The rotor shaft of a vane vacuum pump is unhardened C45, yet needle rollers and rubber seal lips must run on it. A ring on each journal gives them their track. Lengths count from the end face of the rotor's body.
- Journal: Ø30.03; on the shorter of the two, the full diameter ends at 44.5 and the shaft steps down at 46.
- Needle bearing from 8 to 25; its rollers enclose Ø35.03. The track must measure 35 k5 once fitted.
- Seal from 35 to 43, with two lips, the outer one touching as far as 41.8. Bearing and seal are pushed over the ring from its free end.
- 1,265 N radially at 1,440 rpm, in oil at about 80 °C.
- The ring must stay put without a key.
- Two per pump, 6,000 a year.

Needles touch along lines, so their track must be hard. The ring is 100Cr6, turned from bearing tube, hardened through to 60 HRC and ground inside, outside and on its seating face. Only this small ring needs hardening; the rotor stays soft.

The bore is 30.00, so the journal grips it with 0.03 of interference. That swells the outside by 0.03 × 30 / 35 = 0.026 mm. It is therefore ground to 34.98 and reaches 35.006 when fitted, which leaves 0.024 inside the needles.

A length of 45 carries both bearing and seal, and ends 1 mm short of the shaft's step; only the last 0.5 mm reaches past the journal's full diameter. The free end tapers by 1.5 over the last 2.6 mm, which is 30°, to open the seal's lips. The full diameter lasts to 42.4, which is 0.6 beyond the outer lip. A 0.8 chamfer in the bore at the other end starts the ring on the journal.

The taper starts at Ø32, as is usual for a seal on a 35 mm shaft. One only 0.5 deep would start at Ø33.98, 1 mm higher all round; a lip could catch on the ring's hard edge and be cut. The depth is also what sets the length: on a ring of 44, the same taper would end the full diameter at 41.4, 0.4 short of the outer lip's reach. The taper and its edges are polished, since the lips slide over them. The seal then goes on without a fitting cone.

The part in CadQuery (millimetres):

```python
"""Shaft sleeve."""

import cadquery as cq

JOURNAL_D = 30
SLEEVE_L = 45
RACE_D = 34.98
LEAD_IN = (2.6, 1.5)  # length, depth; polished, opens the seal's lips from 32
SLEEVE_CHAMFER = 0.8

# Hardened race for the needles and the seal's lips
inner, outer = JOURNAL_D / 2, RACE_D / 2
result = (
    cq.Workplane("XZ")
    .polyline([
        (inner + SLEEVE_CHAMFER, 0),
        (outer, 0),
        (outer, SLEEVE_L - LEAD_IN[0]),
        (outer - LEAD_IN[1], SLEEVE_L),
        (inner, SLEEVE_L),
        (inner, SLEEVE_CHAMFER),
    ])
    .close()
    .revolve(360, (0, 0, 0), (0, 1, 0))
)
```
